- Purpose: if the water valve leaks or sprays, nothing may reach the control board and mains supply beside it.
- It closes the channel behind a 3 mm steel beam. Datums: the beam's rear face, the base's top face and the valve's axis.
- Beam: its foot lies on the base and runs 23 mm back; its shelf's underside is 133.5 mm above the base. Both inside bends have 3 mm radius.
- Rear: the base's wall is 101.5 mm behind the beam up to 76.5 mm height, the removable rear cover 103 mm above that. A foam strip, 12 mm wide and 10 mm thick, closes this side from 1.5 mm above the base up to the shelf.
- The valve reaches 28 mm to the right of its axis; the board starts at 153 mm.
- The valve's two wires pass 21 mm behind the beam and 86.5 mm above the base, in a grommet of 8 mm bore for a 12 mm hole in 1.5 mm sheet.
- Beam and bulkhead are lowered into the base together.
- 200 a year.

This is a splash wall with no load to speak of, so what matters is closing all four edges. I make it from 1.5 mm DC01, laser cut and bent, which also suits the grommet. It is spot welded to the steel beam and powder coated with it.

The wall stands 100 mm to the right of the valve's axis. A 16 mm flange at the front takes the welds. It starts 4 mm above the beam's foot and ends 4 mm below the shelf, so it clears the 3 mm bends. The wall itself runs on to 0.5 mm from foot and shelf, gaps that sealant fills.

Behind the beam's foot a third flange reaches down to the base and settles in a bed of sealant as the beam is lowered.

The rear flange stops 6 mm short of the base's wall and 7.5 mm short of the cover. The 10 mm foam is squeezed in both places, and the cover still comes off freely.

The steel alone would let water through at its corners, along the base and in the grommet. Beside the front and rear bends it leaves openings 3 mm wide and up to 4 mm high, and 7 mm high at the rear on the base, just where a leak runs. Also on the base are a slot 1 mm wide and 3.5 mm high between the beam's foot and the third flange, and one 1.5 mm high under the foam. The grommet's 8 mm bore is far wider than the two wires. So sealant fills all four corners, both slots and the bore. I choose a neutral-curing silicone, which doesn't corrode the steel or the board's copper. The two front corners and the upper rear one are filled after coating, before the beam is lowered. The bed on the base runs from the beam's foot to the base's wall and is laid 4 mm high at both slots, so that it fills them as the beam comes down. The lower rear corner and the grommet's bore are filled from behind, once the wires are through and before the rear cover goes on. To change the wires, the plug in the bore is cut out and made anew.

The model, in OpenSCAD:

```openscad
// Bulkhead, placed as in the cabinet: the valve's axis is at x = -40,
// the beam's rear face at y = 314 and the base's top face at z = 23.5.

$fn = 96;
eps = 0.01;

SHEET = 1.5;
FLOOR = 22;
FLOOR_TOP = FLOOR + SHEET;
SILL = 100;
BULKHEAD_X = 60;
BULKHEAD_BACK = 409.5;
BEAM_Y = 311;
BEAM_T = 3;
SHELF_Z = 160;

BUSH = [BULKHEAD_X, 335, 110];

front = BEAM_Y + BEAM_T;
x = BULKHEAD_X;
foot = BULKHEAD_X - 16;
bend = 2 * SHEET;  // outside radius of a fold; the inside radius is SHEET

// Points of a quarter turn about c, from angle a to angle b.
function arc(c, r, a, b) =
    let (steps = $fn / 4)
    [for (i = [0 : steps]) let (w = a + (b - a) * i / steps) c + r * [cos(w), sin(w)]];

module block(x0, x1, y0, y1, z0, z1) {
    translate([x0, y0, z0])
        cube([x1 - x0, y1 - y0, z1 - z0]);
}

// The web with its front and back flanges, seen from above.
module channel_profile() {
    near = [x - bend, front + bend];
    far = [x - bend, BULKHEAD_BACK - bend];
    polygon(concat(
        [[foot, front]],
        arc(near, bend, -90, 0),
        arc(far, bend, 0, 90),
        [[foot, BULKHEAD_BACK], [foot, BULKHEAD_BACK - SHEET]],
        arc(far, SHEET, 90, 0),
        arc(near, SHEET, 0, -90),
        [[foot, front + SHEET]]
    ));
}

// The web up to the sill with its foot on the floor, seen from the front.
module foot_profile() {
    corner = [x - bend, FLOOR_TOP + bend];
    polygon(concat(
        [[foot, FLOOR_TOP]],
        arc(corner, bend, -90, 0),
        [[x, SILL], [x - SHEET, SILL]],
        arc(corner, SHEET, 0, -90),
        [[foot, FLOOR_TOP + SHEET]]
    ));
}

// Sealant fills the corners left open at the bends, the slots on the base
// and the grommet's bore round the wires.
difference() {
    union() {
        translate([0, 0, FLOOR_TOP + 7])
            linear_extrude(SHELF_Z - 7 - (FLOOR_TOP + 7))
                channel_profile();
        block(x - SHEET, x, front + 2 * SHEET, BULKHEAD_BACK - 2 * SHEET,
              FLOOR_TOP + BEAM_T + 0.5, SHELF_Z - BEAM_T - 0.5);
        translate([0, BULKHEAD_BACK - 2 * SHEET, 0])
            rotate([90, 0, 0])
                linear_extrude(BULKHEAD_BACK - 2 * SHEET - (BEAM_Y + 27))
                    foot_profile();
    }
    translate(BUSH - [4, 0, 0])
        rotate([0, 90, 0])
            cylinder(d = 12, h = 4 + eps);
}
```
